- Tightens the toothed belt of a boom by pulling its idler outward, then helps to clamp it.
- Datum: the idler's axis and the underside of its 10 mm shelf. x points to the boom's tip.
- An M12 x 45 screw comes up along the axis, through a slot in the shelf, into the idler's stub. The slot allows 6 mm each way.
- An end plate, 8 thick, has its inner face at x = 52. An M8 x 40 screw passes through it, 10 below the shelf, with its head outside.
- An M8 nut, 6.8 thick, locks that screw on the inside.
- Belt pull on the idler: about 2 kN.
- Yearly need: 60.

One piece has to be washer for the M12 screw and nut for the M8 screw. A bit of flat bar, 48 x 30 x 20, does both, and S235 is enough for 2 kN.

The 20 mm height puts the M8 thread in the middle, level with the hole in the end plate, so the screw pulls straight. The M12 screw then has 15 mm left for the stub after block and shelf.

The block reaches from x = -16 to 32. With the idler fully outward, 14 mm remain to the end plate, room for the lock nut. The M8 thread is 21 deep: the screw engages 12 mm in mid-position and 18 at most, and 4 mm of steel stays between it and the 13.5 mm cross hole. The broad top face bears on both sides of the slot. It's zinc-plated, since paint would creep under the clamp.

The model, in build123d:

```python
"""Tension block. Here x points away from the boom's tip, opposite to the brief's x, so the block runs from -32 to 16."""

from build123d import *

UP = (0, 0, 1)
BACK = (1, 0, 0)
STAND = (Align.CENTER, Align.CENTER, Align.MIN)
CUT = Mode.SUBTRACT
CLEAR = {3: 3.4, 4: 4.5, 5: 5.5, 6: 6.6, 8: 9, 10: 11, 12: 13.5, 16: 17.5}  # clearance holes
TENSION_BLOCK = (48, 30, 20)
TENSION_BACK = 16


def facing(point, way, x=None):
    """The place at a point whose z runs along way."""
    return Plane(point, x_dir=x, z_dir=way).location


def about(width, middle=0):
    return middle - width / 2, middle + width / 2


def block(x, y, z, mode=Mode.ADD):
    """A box between two values on each axis."""
    with Locations((min(x), min(y), min(z))):
        Box(abs(x[1] - x[0]), abs(y[1] - y[0]), abs(z[1] - z[0]), align=Align.MIN, mode=mode)


def bosses(points, way, d, length, mode=Mode.ADD):
    with Locations(*[facing(point, way) for point in points]):
        Cylinder(d / 2, length, align=STAND, mode=mode)


def holes(points, way, d, depth):
    bosses(points, way, d, depth, CUT)


def disc(d, z0, z1, mode=Mode.ADD):
    bosses([(0, 0, min(z0, z1))], UP, d, abs(z1 - z0), mode)


long, wide, high = TENSION_BLOCK
with BuildPart() as nut:
    block((TENSION_BACK - long, TENSION_BACK), about(wide), (-high, 0))
    disc(CLEAR[12], -high, 0, CUT)
    holes([(TENSION_BACK - long, 0, -high / 2)], BACK, 8, 21)

result = nut.part
```
